- Holds a bare camera module upright on the panning base of a small robot.
- Datum: upper face of the base, at the middle of its front edge.
- Base: 3 mm acrylic with a notch in its front edge, 14.4 mm wide and 6.2 deep.
- Camera: a flat-backed disc 24 mm across, lens axis 9.7 mm up. It hangs past the base's front edge, so its back must lie flush with that edge. Two ears take M2 screws 12.5 mm to each side of the axis; the screws reach 5.5 mm behind the disc.
- On its back, centred 3 mm below the lens axis, is a ribbon socket 16.8 x 3.2 mm and 4.7 deep. The plug enters from behind and stands 1.5 mm proud.
- Load: 10 N rearward on the lens.
- The mechanism should stay visible. Indoor use, 20 a year.

The M2 screws reach 5.5 mm behind the camera, so a 6 mm plate gives them thread along their whole reach and needs no nuts. Clear acrylic of that thickness is laser-cut, then drilled and tapped.

A 14 mm tenon, 2.8 deep, is cemented into the base's notch with the plate's front flush with the edge. A knock on the lens puts 10 x 9.7 = 97 N mm on it, or 97 / 84 = 1.2 MPa.

The ribbon socket passes through a window of 18.5 x 7 mm, with 0.85 mm free at each end. Socket and plug together stand 6.2 mm deep, so the plug ends just behind the plate.

The plate is 31 mm wide, which leaves 2 mm outside each screw hole. It is 21.5 high, about level with the top of the disc, and its upper corners are rounded to 8 mm.

CAD program (CadQuery, mm):

```python
"""Camera frame, drawn lying flat: y points up from the base's upper face at y = 0, and the plate's front, flush with the base's edge, is at z = 6."""

import cadquery as cq

THIN, THICK = 3, 6  # cast acrylic sheet
M2 = 2
LEAD_IN = 0.4
TENON_H = 2.8  # ends just short of the base's underside
DECK_Z = 66
DECK_TOP = DECK_Z + THIN
SERVO_H = 15.5
HORN_FACE = 10.6
PAN_Z = DECK_TOP + 0.7 + SERVO_H
BASE_Z = PAN_Z + HORN_FACE
FRAME_W, FRAME_H, FRAME_R, FRAME_TENON = 31, 21.5, 8, 14
FRAME_WINDOW = (18.5, 7)
CAMERA_Z = 108.5
CAMERA_PITCH = 25
CAMERA_SOCKET_DROP = 2.5


def tenon(x, width, way=1, y=0):
    """Outline of a tenon with a lead-in, standing on the edge at y; way is 1 up or -1 down."""
    half, tip = width / 2, y + way * TENON_H
    rim = [(half, y), (half, tip - way * LEAD_IN), (half - LEAD_IN, tip)]
    return [(x + u, v) for u, v in rim + [(-u, v) for u, v in reversed(rim)]][::way]


LENS_H = CAMERA_Z - BASE_Z - THIN

window = (
    cq.Workplane("XY", origin=(0, LENS_H - CAMERA_SOCKET_DROP, 0))
    .rect(*FRAME_WINDOW)
    .extrude(THICK)
    .edges("|Z")
    .fillet(1.5)
)

frame = (
    cq.Workplane("XY")
    .box(FRAME_W, FRAME_H, THICK, centered=(True, False, False))
    .edges("|Z and >Y")
    .fillet(FRAME_R)
    .union(cq.Workplane("XY").polyline(tenon(0, FRAME_TENON, -1)).close().extrude(THICK))
    .cut(window)
    .faces(">Z")
    .workplane(origin=(0, 0, THICK))
    .pushPoints([(side * CAMERA_PITCH / 2, LENS_H) for side in (-1, 1)])
    .hole(M2)
)

result = frame
```
